Tubular columns, 42.4 mm outside and 4 mm in the wall, hold two frame plates apart, and an M12 tie rod runs through each column to clamp the stack. The tube alone would sit loose round its rod. This part goes into each end of the tube, flush with the end face, and keeps tube and rod on one axis to within 1 mm; the tube's wall carries the clamping force. Each machine has four columns, so 1,200 pieces are needed a year. The columns stand in wet crop.

A disc that fills the tube and lets the rod through is all that is asked. The tube's bore is 34.4 mm, so the disc is 34 mm across, which leaves 0.4 mm to slip it in before welding. Its hole is 13.5 mm, a normal clearance on M12, so the rod can sit at most 0.75 mm off centre in it.

S235 welds to the tube without trouble, and the disc is laser cut complete, with no turning.

The thickness is 8 mm. With 0.4 mm of play, a disc this thick can tilt by only 3 degrees before it is tacked; a 3 mm disc, 34.1 mm across its diagonal, could turn right over in the bore. The weld is dressed flush, so that the tube's end bears flat.

The part in OpenSCAD (millimetres):

```openscad
// Column plug.

$fn = 96;

weld_gap = 0.4;
column_d = 42.4;
column_wall = 4;
plug_t = 8;

d = column_d - 2 * column_wall - weld_gap;
bore = 13.5;  // clearance for M12
t = plug_t;

eps = 0.01;

difference() {
    cylinder(d = d, h = t);
    translate([0, 0, -eps])
        cylinder(d = bore, h = t + 2 * eps);
}
```
